The outside of a toy robot's right thigh gets a raised coloured panel, the largest accent on the leg. 200,000 a year, for indoor play; the hands brush past and children pull at it.

Measure x backward, heights from the floor, and depth outward from the leg's seam plane. The thigh is a 2 mm shell with a rounded skin. It stands 16 out at height 98 (x −22 to 18.5), 15 at 112 (−21 to 20), 12 at 131 (−17 to 21), 10 at 141 (−12.5 to 21) and 8 at 147 (−6.5 to 17.5). Two 2.75 mm holes go through it, square to the seam plane, at x 5, height 128 and x 7, height 110.

Keep clear of the knee disc, radius 10 about x 6, height 90. The hand passes 24 out from the seam plane.

Two holes mean two pegs, and 18 mm between them stops the panel from turning. Each peg is about 2.6 mm thick and passes through the shell; a hot tool spreads its end into a 3.8 mm head inside. Nothing shows, and there is no screw to lose.

The panel is ABS, moulded in its colour. It follows the thigh's skin at a gap of 0.1 and is 2 mm thick, so it reaches about 18 from the seam plane at most and the hand passes freely. Its edges lean by 7°, which frees it easily from the mould. That sets a 2 mm edge back by only 0.25, so a finger can still pull on it, and the two heads must hold the panel. A pull at the top edge loads the upper head most; try that on the first mouldings.

The lower edge stays about 2.5 clear of the knee disc. Three slanting grooves and a round dimple, all 0.5 deep, are decoration.

The model, in CadQuery:

```python
"""Right thigh panel. X runs backward, Y is the height above the floor, and outward is -Z.

It is drawn as fitted, with its pegs' heads spread; staked = False gives the pegs as moulded.
"""

import math
import cadquery as cq


def arch(*half):
    """A symmetric half section, from its corners between the seam and the middle."""
    return (*half, *((1 - x, z) for x, z in reversed(half) if x != 0.5))


def polar(centre, radius, angle):
    return centre[0] + radius * math.cos(math.radians(angle)), centre[1] + radius * math.sin(math.radians(angle))


WALL = 2
DRAFT, BOSS_DRAFT = 1, 0.6
LAID_ON = 0.1  # gap under a trim
PEG, STAKE = 2.6, 0.6  # a peg, and the rim of its staked head
THIGH = (((88, -21, 17, 15, 15.5), (98, -22, 18.5, 16, 16), (112, -21, 20, 15, 15.5), (122, -19.5, 20.5, 13.5, 15), (131, -17, 21, 12, 14), (141, -12.5, 21, 10, 12.5), (147, -6.5, 17.5, 8, 11.5), (150, -1, 10, 5, 10.5)),
         arch((0, 0), (0.012, 0.72), (0.13, 1)), 0.15)
THIGH_PANEL = ((-1, 144), (8, 146), (13.5, 139), (12, 112), (7.5, 103.5), (-1, 101), (-9, 104), (-12.5, 110), (-9.5, 122), (-6, 126))
PANEL_HIGH = 2.1
PANEL_GROOVES = tuple(((-5, y), (4, y + 6), (4, y + 7.6), (-5, y + 1.6)) for y in (106.5, 111.5, 116.5))
PANEL_DIMPLE = (6.5, 141)
PANEL_PEGS = ((5, 128), (7, 110))


def slope(degrees):
    return math.tan(math.radians(degrees))


def outline(points, z=0, r=0, grow=0):
    """A polygon at height z, moved outward by grow, with corners of radius r."""
    corners = [cq.Vector(x, y, z) for x, y in points]
    if sum(a.cross(b).z for a, b in zip(corners, corners[1:] + corners[:1])) < 0:
        corners.reverse()
    arcs = []
    for before, at, after in zip(corners[-1:] + corners[:-1], corners, corners[1:] + corners[:1]):
        into, away = (at - before).normalized(), (after - at).normalized()
        turn = math.atan2(into.cross(away).z, into.dot(away))
        out = cq.Vector(into.y + away.y, -into.x - away.x, 0).normalized()
        tip, half = at + out * (grow / math.cos(turn / 2)), abs(turn) / 2
        bulge = out * math.copysign(r / math.cos(half) - r, -turn)
        reach = r * math.tan(half)
        arcs.append((tip - into * reach, tip + bulge, tip + away * reach) if r and half > 0.02 else (tip,))
    edges = []
    for arc, following in zip(arcs, arcs[1:] + arcs[:1]):
        edges += [cq.Edge.makeThreePointArc(*arc)] if len(arc) > 1 else []
        edges.append(cq.Edge.makeLine(arc[-1], following[0]))
    return cq.Wire.assembleEdges(edges)


def prism(points, z0, z1, r=0, grow=0, draft=DRAFT):
    """A polygon drawn from z0 to z1; it narrows on the way by the draft."""
    return cq.Solid.makeLoft([outline(points, z0, r, grow), outline(points, z1, r, grow - (z1 - z0) * slope(draft))], True)


def post(at, d, z0, z1, draft=BOSS_DRAFT):
    """A round post of diameter d at z0 that narrows toward z1 by the draft."""
    foot, up, high = cq.Vector(*at, z0), cq.Vector(0, 0, 1), z1 - z0
    return cq.Solid.makeCone(d / 2, d / 2 - high * slope(draft), high, foot, up) if draft else cq.Solid.makeCylinder(d / 2, high, foot, up)


def profile(rows):
    """Close rows on smooth curves that pass through the given ones without overshooting them."""
    given = [(y, -x0, x1, above, below) for y, x0, x1, above, below in rows]
    steps = [math.hypot(b[0] - a[0], max(abs(v - u) for u, v in zip(a[1:], b[1:]))) for a, b in zip(rows, rows[1:])]
    rates = [[(v - u) / h for u, v in zip(a, b)] for a, b, h in zip(given, given[1:], steps)]
    slopes = [rates[0], *([2 * p * q / (p + q) if p * q > 0 else 0 for p, q in zip(a, b)] for a, b in zip(rates, rates[1:])), rates[-1]]
    fine = []
    for k, h in enumerate(steps):
        for t in (i / 40 for i in range(40)):
            fine.append([(1 + 2 * t) * (1 - t) ** 2 * a + t * (1 - t) ** 2 * h * p + t * t * (3 - 2 * t) * b + t * t * (t - 1) * h * q for a, b, p, q in zip(given[k], given[k + 1], slopes[k], slopes[k + 1])])
    return [*fine, list(given[-1])]


def between(table, keys, key):
    k = next((i for i in range(1, len(keys) - 1) if key < keys[i]), len(keys) - 1)
    share = min(max((key - keys[k - 1]) / (keys[k] - keys[k - 1]), 0), 1)
    return [a + (b - a) * share for a, b in zip(table[k - 1], table[k])]


def sunk(given, depth):
    """Evenly spaced rows of the surface that lies depth under a form's skin (above it, if negative)."""
    fine = profile(given)
    heights, rows = [r[0] for r in fine], []
    low, high = heights[0] + depth, heights[-1] - depth
    for y in (low + (high - low) * k / 200 for k in range(201)):
        near = [[v - depth * math.cos(a) for v in between(fine, heights, y + depth * math.sin(a))[1:]] for a in (k * math.pi / 30 for k in range(-15, 16))]
        rows.append([y, *((min if depth > 0 else max)(column) for column in zip(*near))])
    run = [0]
    for a, b in zip(rows, rows[1:]):
        run.append(run[-1] + math.dist(a, b))
    count = min(max(round(run[-1] / 4), 14), 22)
    return [between(rows, run, run[-1] * k / count) for k in range(count + 1)]


def bspline(poles):
    """The clamped, uniform cubic B-spline of the poles, drawn through its knots."""
    def second(a, b, c):
        return a * (1 / 4) + b * (7 / 12) + c * (1 / 6)

    inner = [(a + b * 4 + c) * (1 / 6) for a, b, c in zip(poles[2:], poles[3:], poles[4:-2])]
    knots = [poles[0], second(*poles[1:4]), *inner, second(*poles[-2:-5:-1]), poles[-1]]
    tangents = [(poles[1] - poles[0]) * 3, (poles[-1] - poles[-2]) * 3]
    return cq.Edge.makeSpline(knots, tangents=tangents, parameters=[float(k) for k in range(len(knots))], scale=False)


def half_section(shape, blend, row, lean, past):
    """The curve of a form's half at one row; it starts and ends that far past the seam."""
    y, left, right, high = row[:4]
    corners = [cq.Vector(-left + (left + right) * x, y + lean * high * z, high * z) for x, z in shape]
    first, last = (a + (a - b) * (past / b.z) for a, b in (corners[:2], corners[:-3:-1]))
    poles = [first, *(at + (near - at) * blend for a, at, b in zip(corners, corners[1:], corners[2:]) for near in (a, at, b)), last]
    return bspline(poles)


def leans(rows):
    return [slope(DRAFT) * (1 - 2 * (row[0] - rows[0][0]) / (rows[-1][0] - rows[0][0])) for row in rows]


def hull(form, depth=0):
    """One half of a form, standing on +Z and running a little past the seam; its ends lean by the draft."""
    given, shape, blend = form
    rows = sunk(given, depth)
    curves = [half_section(shape, blend, row, lean, 2 + depth / 3 + abs(rows[0][0]) / 200) for row, lean in zip(rows, leans(rows))]
    return cq.Solid.makeLoft([cq.Wire.assembleEdges([curve, cq.Edge.makeLine(curve.endPoint(), curve.startPoint())]) for curve in curves])


def height(solid, at):
    """How high a solid stands above a point of the seam."""
    line = cq.Edge.makeLine(cq.Vector(*at, 0), cq.Vector(*at, 45))
    return max(vertex.Z for vertex in line.intersect(solid).Vertices())


def peg(form, at, staked, d=PEG):
    """The peg under a trim; it passes through the shell's wall, and a hot tip spreads its end into a head."""
    room, rim = hull(form, WALL + 0.03), d / 2 + STAKE
    end = min(height(room, polar(at, rim, a)) for a in range(0, 360, 45)) - 0.7
    spare = 0 if staked else (height(room, at) - end) * ((2 * rim / d) ** 2 - 1)
    shank = post(at, d - 0.05 - 2 * spare * slope(BOSS_DRAFT), end - spare, 45, -BOSS_DRAFT)
    return shank.fuse(post(at, 2 * rim, end, 45, 0).intersect(room)).clean() if staked else shank


def thigh_panel(staked):
    floor = hull(THIGH, 0.5 - PANEL_HIGH)
    panel = cq.Workplane(obj=hull(THIGH, -PANEL_HIGH)).intersect(prism(THIGH_PANEL, 0.5, 30, r=2, grow=1.8, draft=7))
    for points in PANEL_GROOVES:
        panel = panel.cut(cq.Workplane(obj=prism(points, 8, 30, r=0.5, draft=-DRAFT)).cut(floor))
    panel = panel.cut(cq.Workplane(obj=post(PANEL_DIMPLE, 2.2, 8, 30, -DRAFT)).cut(floor))
    inside = hull(THIGH, -LAID_ON).cut(*(peg(THIGH, at, staked) for at in PANEL_PEGS))
    return panel.cut(cq.Workplane(obj=inside))


staked = True
result = thigh_panel(staked).mirror("XY")
```
